Front end of an electronics hood, right behind a lidar; 60 a year, in the rain. x runs back from the lidar's axis, y across, z up from the deck. The lidar's radius is 54.5.

The hood's inner faces are at y = ±111 up to z = 47, then slope to y = ±82.5 at its roof, z = 85; both bends are rounded to a radius of 29 mm. Its front edge is at x = 11 up to z = 44 and slants back to x = 61 at z = 88.

On the deck lie a gasket strip from x = 61 to 65, to be squeezed to 2 high, and a hatch from x = 65.5, 5 high. M4 threads are at x = 51, y = ±60. Leads enter at z = 34: 6 mm thick at y = 0 and 4 mm at y = 38. Each stays on the deck in a foam wedge, 5 mm larger all round and with sides that spread downward by 14° each, when the hood is lifted.

Warm air, 12 m³/h, must leave here.

Curved cheeks, sloping air slots and feet in one piece call for printing; I use PA12 powder, painted, and bond it into the hood.

The back wall stands at x = 61, which leaves 6.5 mm behind the lidar, and is 4 mm thick. It curves forward with a 62 mm radius into cheeks that line the hood's flanks; their front edge is 4.8 mm thick at the foot and thins to about 2 mm where the hood slopes in. They keep 0.5 mm off each flank, and that gap takes the adhesive. Left solid, both corners between the curve, the flat back and the flanks would be up to 31 mm thick; such lumps hold heat in the powder and can warp the thin walls beside them. So each is hollowed from below to walls of 4 mm, with about 6 mm under the slanted front edge and about 8 mm where two walls run together. The hollows end in front of the gasket, so the back wall stays whole over it.

The air leaves high up through four slots, 52 × 5.5. There the wall is 8 mm thick, and each slot falls outward by its own height, so rain has no level way in. Measured square to their slope, they open 9.4 cm², about 3.5 m/s at this flow.

Two feet, 4 mm thick, take the M4 screws. The lower edge has a rebate 2 mm high, which squeezes the gasket and clears its front by 1.5 mm. Two wedge-shaped slots, open below, slide down over the foam wedges. They are about 2.2 mm tighter a side, so lowering the hood seals the leads.

CAD program (build123d, mm):

```python
"""Hood front. The origin isn't the brief's: here the lidar's axis is at x = -161, y = 0, and the deck's top is at z = 254."""

import math
from build123d import *

FRONT, REAR = -1, 1
LEFT, RIGHT = -1, 1
SIDES = (LEFT, RIGHT)
FAR = 400  # beyond every piece
CLEAR = {3: 3.4, 4: 4.5, 5: 5.5, 6: 6.6}
TUB_TOP = 248
DECK_T = 4
GASKET_T = 2
GASKET_FREE = 3
DECK_Z = TUB_TOP + GASKET_T + DECK_T
WALL = 3
GLUE = 0.1
HOOD_Y, HOOD_TOP_Y, HOOD_SHOULDER_Z, HOOD_Z, HOOD_R = 114, 84, 302, 342, 32
HOOD_FRONT = [(-150, 298), (-100, HOOD_Z)]  # foot and top of the slanted edge
SCOOP_Y, SCOOP_R = 107, 62
POCKET_WALL = 4  # round the pocket in each corner, which would warp the print if it were solid
HOOD_LUG, HOOD_FOOT_T, HOOD_BOSS, HOOD_GASKET_W = (-110, 60), 4, (84, 284), 4
HOOD_BOND, HOOD_REBATE = 0.4, 1.5  # more room for the ends at each flank, which polyurethane adhesive fills, and room in front of the gasket
LOUVRES, LOUVRE_H, LOUVRE_PITCH, LOUVRE_T = 4, 5.5, 8, 8  # each falls outward by its own height
OUTLET = (52, 298)
LEAD_Z = 288
LIDAR_LEAD = 6
THIN_LEAD = 4
CAMERA_LEAD_Y = 38
LEAD_SEAL_T = 6
LEAD_SEAL_RIM = 5
LEAD_SEAL_LEAN = 14
LEAD_SQUEEZE = 2.2


def polygon(corners, plane=Plane.XY):
    """A sketch through corners (u, v); a third number rounds that corner."""
    with BuildSketch(plane) as shape:
        with BuildLine():
            Polyline(*[c[:2] for c in corners], close=True)
        make_face()
        for u, v, r in (c for c in corners if len(c) > 2):
            fillet(shape.vertices().sort_by_distance((u, v, 0))[0], r)
    return shape.sketch


def both_sides(half):
    """Corners that run on, mirrored in u."""
    return [*half, *[(-c[0], *c[1:]) for c in reversed(half)]]


def discs(d, centres, plane=Plane.XY):
    with BuildSketch(plane) as shape:
        with Locations(*centres):
            Circle(d / 2)
    return shape.sketch


def rounded(w, h, r, plane=Plane.XY, at=(0, 0)):
    with BuildSketch(plane) as shape:
        with Locations(at):
            RectangleRounded(w, h, r)
    return shape.sketch


def level(z):
    return Plane.XY.offset(z)


HOOD_SCREWS = {FRONT: [(HOOD_LUG[0], side * HOOD_LUG[1]) for side in SIDES], REAR: [(side * HOOD_BOSS[0], HOOD_BOSS[1]) for side in SIDES]}  # (x, y) and (y, z)


def hood_section(inset=0, x=0, foot=DECK_Z, narrow=0):
    lean, flank = math.atan2(HOOD_Y - HOOD_TOP_Y, HOOD_Z - HOOD_SHOULDER_Z), HOOD_Y - inset - narrow
    shoulder = (flank, HOOD_SHOULDER_Z - inset * math.tan(lean / 2), HOOD_R - inset)
    top = (HOOD_TOP_Y - narrow - inset * math.tan(math.pi / 4 - lean / 2), HOOD_Z - inset, HOOD_R - inset)
    return polygon(both_sides([(flank, foot), shoulder, top]), Plane.YZ.offset(x))


def hood_edge(edge, move=0, r=30):
    """Corners of a slanted end, from under the deck to over the hood."""
    (x0, z0), (x1, z1) = edge
    return [(x0 + move, DECK_Z - 5), (x0 + move, z0, r), (x1 + move + (x1 - x0) / 4, z1 + (z1 - z0) / 4)]


def tongue(d, plane=Plane.XY, shrink=0, foot=DECK_Z + GASKET_FREE):
    """The wedge of a lead's seal about that lead, or of the slot that slides down on it and squeezes it."""
    r, lean = d / 2 + LEAD_SEAL_RIM - shrink, math.radians(LEAD_SEAL_LEAN)
    half = [(r / math.cos(lean) - v * math.tan(lean), v) for v in (foot - LEAD_Z, r)]
    return polygon(both_sides([half[0], (*half[1], r - 1)]), plane)


def lead_slot(d, plane):
    with BuildPart() as slot:
        extrude(tongue(d, plane, LEAD_SQUEEZE, DECK_Z), 2 * LEAD_SEAL_T, both=True)
    return slot.part


def louvres(vent, x, end):
    """The slots of a vent in the wall whose outside is at x"""
    (wide, low), fall = vent, LOUVRE_H / LOUVRE_T
    with BuildPart() as slots:
        for k in range(LOUVRES):
            floor = [(x - end * deep, low + k * LOUVRE_PITCH + fall * deep) for deep in (-1, LOUVRE_T + 0.1)]
            extrude(polygon([*floor, *[(u, z + LOUVRE_H) for u, z in floor[::-1]]], Plane.XZ), wide / 2, both=True)
    return slots.part


LEAD_X = HOOD_FRONT[1][0] + HOOD_GASKET_W - LEAD_SEAL_T
LIDAR_ENTRY, CAMERA_ENTRY = (Plane((LEAD_X, y, LEAD_Z), (0, 1, 0), (1, 0, 0)) for y in (0, CAMERA_LEAD_Y))

face = HOOD_FRONT[1][0]
with BuildPart() as pockets:  # open below, and in front of the gasket
    extrude(hood_section(WALL + GLUE + POCKET_WALL, foot=DECK_Z - 1, narrow=HOOD_BOND), FAR, both=True)
    extrude(polygon([*hood_edge(HOOD_FRONT, 7)[:2], (face, HOOD_Z - 9), (face, DECK_Z - 5)], Plane.XZ), FAR, both=True, mode=Mode.INTERSECT)
    extrude(rounded(4 * SCOOP_R + 2 * POCKET_WALL, 2 * (SCOOP_Y + POCKET_WALL), SCOOP_R + POCKET_WALL, at=(face - 2 * SCOOP_R, 0)), FAR, mode=Mode.SUBTRACT)
with BuildPart() as front:
    extrude(hood_section(WALL + GLUE, narrow=HOOD_BOND), FAR, both=True)
    extrude(polygon([*hood_edge(HOOD_FRONT, 0.5)[:2], (face + 0.5, HOOD_Z), (face + 4, HOOD_Z), (face + 4, DECK_Z - 5)], Plane.XZ), FAR, both=True, mode=Mode.INTERSECT)
    extrude(rounded(4 * SCOOP_R, 2 * SCOOP_Y, SCOOP_R, at=(face - 2 * SCOOP_R, 0)), FAR, mode=Mode.SUBTRACT)  # hollow round the lidar
    add(pockets.part, mode=Mode.SUBTRACT)
    for x, y in HOOD_SCREWS[FRONT]:
        extrude(rounded(18, 14, 3, level(DECK_Z), (x + 3, y)), HOOD_FOOT_T)
    extrude(discs(CLEAR[4], HOOD_SCREWS[FRONT], level(DECK_Z)), HOOD_FOOT_T, mode=Mode.SUBTRACT)
    extrude(rounded(OUTLET[0] + 2 * WALL, (LOUVRES + 1) * LOUVRE_PITCH - 2, 2, Plane.YZ.offset(face + 1), (0, OUTLET[1] + (LOUVRES + 0.5) * LOUVRE_PITCH / 2)), LOUVRE_T - 1)
    add(louvres(OUTLET, face, FRONT), mode=Mode.SUBTRACT)
    with Locations((face - HOOD_REBATE, 0, DECK_Z)):  # rebate for the gasket
        Box(FAR, FAR, GASKET_T, align=(Align.MIN, Align.CENTER, Align.MIN), mode=Mode.SUBTRACT)
    add([lead_slot(LIDAR_LEAD, LIDAR_ENTRY), lead_slot(THIN_LEAD, CAMERA_ENTRY)], mode=Mode.SUBTRACT)

result = front.part
```
